- Job: keeps rain out of the joint between a robotic mower's display case and the sloping wall behind it.
- Datum: lower left outside corner of the case, seen from outside; x across, y up the wall.
- Case: its rim is a rectangle 200 x 73 mm outside, with walls 2.5 mm thick. The rim stops 1.3 mm short of the flat moulded wall.
- Four feet of the case, 12.6 mm across, touch the wall at x 20 and 180, y 15 and 57. They carry the screws and fix that 1.3 mm.
- One person fits the case, so the seal must not drop out of place meanwhile.
- Outdoors, splashing water to IP44, sun, grass dust. No movement, opened only for repair.
- 400 a year.

The feet fix the gap at 1.3 mm, so the seal must be soft enough to fill it without lifting the case off them. Closed-cell foam does that and soaks up no water. At 2 mm thick it is squeezed by 0.7 mm, or 35 %, which takes up the unevenness of two moulded faces.

The ring follows the rim's outside, 200 x 73 mm, and is 5 mm wide. The rim presses on its outer 2.5 mm; the rest is a margin for sticking it on by hand. Its window of 190 x 63 mm stays nearly 4 mm clear of the closest foot, so no foam gets under a foot and spoils the gap.

It is cut from self-adhesive sheet on a steel-rule die, which cuts outline and window in one stroke. The corners have a 2 mm radius that the rule can be bent to.

The model, in FreeCAD:

```python
"""Display gasket. Closed-cell foam, as it is before the case squeezes it.

The origin lies on the wall, 100 mm to the right of the case's lower left corner and 40 mm above it; z points out from the wall.
"""

import FreeCAD as App
import Part
from FreeCAD import Vector

DISPLAY_W = 200
DISPLAY_LOW = -40
DISPLAY_HIGH = 33
GASKET_T = 2
GASKET_W = 5
CORNER_R = 2


def rounded_plate(inset=0):
    """A plate the size of the display with rounded corners, its sides moved inward by inset."""
    plate = Part.makeBox(
        DISPLAY_W - 2 * inset,
        DISPLAY_HIGH - DISPLAY_LOW - 2 * inset,
        GASKET_T,
        Vector(-DISPLAY_W / 2 + inset, DISPLAY_LOW + inset, 0),
    )
    upright = [e for e in plate.Edges if e.BoundBox.ZLength > GASKET_T / 2]
    return plate.makeFillet(CORNER_R, upright)


result = rounded_plate().cut(rounded_plate(GASKET_W))
Part.show(result)
```
